A welding robot's base carries the reducer of its upright first axis and leads cables up through it. Heights are from the underside, in mm. Eight M24 bolts on an 800 circle, in pairs ±7.5° about the diagonals, hold it down, with 25 mm guide sleeves at 135° and 315°. The reducer's fixed face sits at 130: pilot 330, sixteen M16 screws and a 12 mm pin on 280. Its turning case is 400 across up to 225 and 440 above; the turning frame starts at 248. A cable tube's 138 mm flange seats from below at 100, on four M5 on 122. Cables enter 380 behind the axis at 114. There a connection box is held by four M8, 300 apart at 80 and 165. Two M16 × 1.5 water couplings enter from the left at 165, 272 and 355 behind the axis. The reducer's oil drains through its fixed face, 140 to the right of the axis. A 40 mm pin, circling at radius 285 and hanging to 218, must stop after 170° each way from the front. Torque peaks at 12.5 kN·m and tilting moment at 26 kN·m. 400 a year, for a splashed, dusty shop.

The base has to be a stiff ring and a cable duct at once, so it is a cored sand casting in ductile iron, machined from below and above.

A 30 mm deck carries the reducer. Its sixteen M16 screws, at about 130 kN each and a friction of 0.12, hold 250 kN; peak torque asks 12.5/0.14 = 89 kN.

A collar 472 across shields the reducer's case and ends 3 mm below the turning frame. Splashes still get in by that gap, and in a closed trough round the reducer water only 3 mm deep would reach the underside of the turning case, where its seal runs. So two 10 mm holes drain the trough down through the deck at radius 185, one in front and one on the left, clear of the cables. Sixteen fins, 15° apart, brace the collar against the skirt. Four feet, 55 high, reach out to the bolts, with a rib cored under each. In a stop a bolt sees about 2 × 26/(8 × 0.4) = 16 kN, little for M24.

The rear duct is open below, so the harness can be laid in and bent up into the tube. On its roof stands a lug 54 wide. Pin and lug touch at asin(47/285) = 9.5° from straight back, just past 170°.

CAD program (CadQuery, mm):

```python
"""Base."""

import math
import cadquery as cq

STOCK = 3          # on cast faces that are machined
DRAFT = 1.5        # degrees
PRINT = 30         # how far a core stands out of its casting
LEAD = 0.8         # lead-in chamfer
PITCH = {5: 0.8, 6: 1}
CLEAR = {16: 17.5, 24: 26}


def level(z):
    """The plane at that height; its sketch axes are x and y."""
    return cq.Workplane("XY", origin=(0, 0, z))


def side(y):
    """The plane at that y; its sketch axes are x and z."""
    return cq.Workplane("XZ", origin=(0, y, 0))


def front(x):
    """The plane at that x; its sketch axes are y and z."""
    return cq.Workplane("YZ", origin=(x, 0, 0))


def polar(r, angle):
    return r * math.cos(math.radians(angle)), r * math.sin(math.radians(angle))


def ring(d, count, start=0.0):
    return [polar(d / 2, start + 360 * k / count) for k in range(count)]


def grid(us, vs):
    return [(u, v) for u in us for v in vs]


def outline(plane, points):
    """A closed polygon with corners (u, v) or (u, v, radius)."""
    rounded = []
    for before, here, after in zip(points[-1:] + points[:-1], points, points[1:] + points[:1]):
        p, r = cq.Vector(here[0], here[1]), here[2] if len(here) > 2 else 0
        if not r:
            rounded.append([p])
            continue
        a = (cq.Vector(before[0], before[1]) - p).normalized()
        b = (cq.Vector(after[0], after[1]) - p).normalized()
        half = a.getAngle(b) / 2
        middle = p + (a + b).normalized() * (r / math.sin(half) - r)
        rounded.append([p + a * (r / math.tan(half)), middle, p + b * (r / math.tan(half))])
    start = rounded[0][-1]
    sketch = plane.moveTo(start.x, start.y)
    for corner in rounded[1:] + rounded[:1]:
        if (corner[0] - start).Length > 1e-6 or len(corner) > 1:
            sketch = sketch.lineTo(corner[0].x, corner[0].y)
        if len(corner) > 1:
            sketch = sketch.threePointArc(corner[1].toTuple()[:2], corner[2].toTuple()[:2])
    return sketch.close()


def oblong(u0, u1, v0, v1, r=0, grow=0):
    r += grow
    return [(u0 - grow, v0 - grow, r), (u1 + grow, v0 - grow, r), (u1 + grow, v1 + grow, r), (u0 - grow, v1 + grow, r)]


def turned(points):
    """A round piece about z, from the (r, z) corners of half its section."""
    return outline(side(0), points).revolve(360, (0, 0, 0), (0, 1, 0))


def about_z(piece, angle):
    return piece.rotate((0, 0, 0), (0, 0, 1), angle)


def drill(plane, points, d, depth):
    """Round cuts from points on a plane."""
    return plane.pushPoints(points).circle(d / 2).extrude(depth)


RV1_OUTPUT = 330
DRAIN_R = 140
DRAIN_D = 8
FOOT_ANGLES, FOOT_R, FOOT_H = (45, 135, 225, 315), 400, 55
FOOT_BOLTS = [polar(FOOT_R, a + b) for a in FOOT_ANGLES for b in (-7.5, 7.5)]
FOOT_WASHER = (25, 50, 10)      # DIN 7349
SLEEVE_D = 25
SLEEVES = ring(2 * FOOT_R, 2, 135)
FOOT_PAD = oblong(350, 436, -80, 80, 20)
SKIRT_R, SKIRT_LOW, SKIRT_TOP, COLLAR_R, COLLAR_TOP = 362, 20, 132, 236, 245
DECK_LOW, DECK_TOP = 100, 130
FIN_COUNT, FIN_TOP = 24, 189
FOOT = [(290, -122, 8), (410, -106, 12), (475, -42, 12), (475, 42, 12), (410, 106, 12), (290, 122, 8)]
RECESS, RECESS_FLOOR, BASE_WALL = (256, 420, -70, 70, 16), 70, 14      # in the skirt, between the front feet
DUCT_X, DUCT_HALF, DUCT_TOP = -380, 205, 205
DUCT_WINDOW = oblong(-110, 110, 62, 172, 20)
TUBE_BOLTS = ring(122, 4, 45)
DUCT_BOLTS = grid((-362, -295, -222), (-182, 182))
BOX_BOLTS = grid((-150, 150), (80, 165))
HAND_HOLES = grid((-325,), (-118, 118))      # under the duct cover
BASE_CLAMP = cq.Plane(
    origin=(-211.5, 0, 114.5),
    xDir=(0, 1, 0),
    normal=(math.sin(math.radians(27)), 0, math.cos(math.radians(27))),
)
BREATHER_AT = cq.Plane(origin=(*polar(COLLAR_R + 2, -6), 207), xDir=(0, 0, 1), normal=(*polar(1, -6), 0))
# Splashes that get in over the collar leave the trough round the reducer in front and on the left, clear of the cables
TROUGH_DRAINS = ring(370, 4, 11.25)[:2]
WATER_PORTS = grid((-272, -355), (165,))


def base_body():
    foot = outline(level(SKIRT_LOW), FOOT).extrude(FOOT_H + STOCK - SKIRT_LOW, taper=DRAFT).faces(">Z").edges().fillet(4)
    foot = foot.union(outline(level(SKIRT_LOW), FOOT_PAD).extrude(-SKIRT_LOW - STOCK, taper=5))
    for v in (-94, 94):
        foot = foot.union(
            cq.Workplane("XY", origin=(355, v, 50))
            .rect(110, 20)
            .transformed(offset=(-27.5, 0, SKIRT_TOP + 1 - 50))
            .rect(49, 14)
            .loft(ruled=True)
        )

    fin = outline(level(SKIRT_TOP), oblong(222, 326, -14, 14, 8)).extrude(FIN_TOP - SKIRT_TOP, taper=4)
    fin = fin.cut(side(0).polyline([(284, FIN_TOP + 1), (340, FIN_TOP - 27), (340, FIN_TOP + 1)]).close().extrude(20, both=True))

    part = turned([(0, SKIRT_LOW), (SKIRT_R, SKIRT_LOW), (SKIRT_R - 4, SKIRT_TOP, 12), (296, 146, 30), (COLLAR_R + 2, 180, 14), (COLLAR_R, COLLAR_TOP + STOCK), (0, COLLAR_TOP + STOCK)])
    for a in FOOT_ANGLES:
        part = part.union(about_z(foot, a))
    for start in (-127.5, 22.5):
        for k in range(FIN_COUNT // 3):
            part = part.union(about_z(fin, start + k * 360 / FIN_COUNT))
    part = part.cut(outline(level(FIN_TOP), oblong(*RECESS)).extrude(RECESS_FLOOR - FIN_TOP, taper=DRAFT).faces("<Z").edges().fillet(6))
    part = part.union(
        outline(level(SKIRT_LOW), oblong(DUCT_X - 16, -150, -DUCT_HALF, DUCT_HALF, 14))
        .extrude(DUCT_TOP - SKIRT_LOW, taper=DRAFT)
        .faces(">Z").edges().fillet(3)
    )
    # the lug that stops axis 1
    return part.union(outline(level(DUCT_TOP - 5), oblong(-305, -228, -27, 27, 6)).extrude(COLLAR_TOP - 1 - DUCT_TOP + 5, taper=DRAFT))


def base_cores():
    under = turned([(0, -PRINT), (SKIRT_R - 14, -PRINT), (SKIRT_R - 18, SKIRT_TOP - 12, 8), (290, 132, 30), (232, 160, 8), (220, 116, 20), (180, 112, 8), (158, DECK_LOW - STOCK), (0, DECK_LOW - STOCK)])
    under = under.union(outline(front(DUCT_X + 16), oblong(-DUCT_HALF + 18, DUCT_HALF - 18, -PRINT, DUCT_TOP - 17, 1)).extrude(120))
    block = outline(level(-PRINT), oblong(332, 480, -100, 100, 10)).extrude(FOOT_H + PRINT)
    rib = outline(side(0), [(170, 110), (340, 30), (350, 30), (350, 200), (170, 200)]).extrude(8, both=True)
    for a in FOOT_ANGLES:      # a rib and a block under each foot
        under = under.cut(about_z(block, a)).cut(about_z(rib, a))
    under = under.cut(outline(level(RECESS_FLOOR - BASE_WALL), oblong(*RECESS, grow=BASE_WALL - 2)).extrude(FIN_TOP))
    under = under.union(outline(front(DUCT_X), DUCT_WINDOW).extrude(20))
    under = under.union(outline(front(DUCT_X), oblong(-DUCT_HALF - 5, DUCT_HALF + 5, -PRINT, DUCT_TOP + 5)).extrude(-PRINT))

    well = turned([(0, DECK_LOW - STOCK), (53, DECK_LOW - STOCK), (53, DECK_TOP - 3), (112, DECK_TOP - 3), (118, DECK_TOP + 5), (204, DECK_TOP + 5, 3), (208, 178, 20),
                   (223, 210, 20), (223, COLLAR_TOP + PRINT), (0, COLLAR_TOP + PRINT)])
    return [under, well]


def zero_mark(at):
    """A reamed hole in a link's rim. At the zero of an axis it lies in line with its mate on the next link, and the mastering gauge goes into both"""
    return (
        cq.Workplane("XY", origin=at)
        .polyline([(0, 0), (2, 0), (2, -6.5), (1.85, -6.5), (1.85, -7), (0, -7 - 1.85 / math.tan(math.radians(59)))])
        .close()
        .revolve(360, (0, 0, 0), (0, 1, 0))
    )


BASE_CUTS = [
    # feet, sleeves and the underside of the deck
    drill(level(0), [(0, 0)], 1000, -STOCK),
    drill(level(DECK_LOW), [(0, 0)], 316, -STOCK),
    drill(level(0), SLEEVES, SLEEVE_D, FOOT_H + STOCK),
    drill(level(DECK_LOW), TUBE_BOLTS, 5, 8 + 2 * PITCH[5]),
    drill(level(DECK_LOW), TUBE_BOLTS, 5 - PITCH[5], 8 + 4 * PITCH[5]),
    # collar and the seat of reducer 1, with its screws and dowel
    drill(level(COLLAR_TOP), [(0, 0)], 2 * COLLAR_R + 4, STOCK),
    turned([(0, DECK_TOP), (RV1_OUTPUT / 2, DECK_TOP), (RV1_OUTPUT / 2, DECK_TOP + 5 - LEAD), (RV1_OUTPUT / 2 + 2 * LEAD, DECK_TOP + 5 + LEAD), (0, DECK_TOP + 5 + LEAD)]),
    drill(level(DECK_TOP), ring(280, 16, 11.25), CLEAR[16], DECK_LOW - DECK_TOP),
    drill(level(DECK_TOP), [(140, 0)], 12, -12.5),
    drill(level(DECK_TOP), [(140, 0)], 11.7, -13.5),
    # foot bolts and hand holes
    drill(level(FOOT_H), FOOT_BOLTS, FOOT_WASHER[1] + 2, STOCK),
    drill(level(0), FOOT_BOLTS, CLEAR[24], FOOT_H + STOCK),
    drill(level(DUCT_TOP - 19), HAND_HOLES, 70, 19),
]
BASE_JIG = [
    drill(cq.Workplane(BREATHER_AT), [(0, 0)], 16, -22),
    drill(level(DUCT_TOP), DUCT_BOLTS, 6, -9 - 2 * PITCH[6]),
    drill(level(DUCT_TOP), DUCT_BOLTS, 6 - PITCH[6], -9 - 4 * PITCH[6]),
    drill(front(DUCT_X), BOX_BOLTS, 8, 16),
    drill(front(DUCT_X), [(-150, 122)], 6, 16),      # earth
    drill(cq.Workplane(BASE_CLAMP), [(0, 0)], 10, 28),
    drill(side(17 - SKIRT_R), [(0, 42)], 10, 17),      # skirt drain
    drill(side(DUCT_HALF - 3), WATER_PORTS, 16, 15),
]
# for the fork-lift pockets or eyebolts by which the robot is moved
LIFTING_THREADS = [about_z(drill(level(FOOT_H + STOCK), [(453, -28), (453, 28)], 20, SKIRT_LOW - FOOT_H - STOCK), a) for a in FOOT_ANGLES]
BASE_LAST_JIG = [
    *LIFTING_THREADS,
    drill(level(DECK_TOP + 5), TROUGH_DRAINS, 10, DECK_LOW - DECK_TOP),
    drill(level(DECK_LOW), [(0, -DRAIN_R)], 10, 10),
    drill(level(DECK_LOW), [(0, -DRAIN_R)], 9, 12),
    drill(level(DECK_LOW), [(0, -DRAIN_R)], DRAIN_D, DECK_TOP - DECK_LOW),
    zero_mark((0, COLLAR_R + 1, 230)),
]

body = base_body()
cores = base_cores()
cuts = BASE_CUTS + BASE_JIG + BASE_LAST_JIG

part = body
for tool in cores + cuts:
    part = part.cut(tool, clean=False)

result = part
```
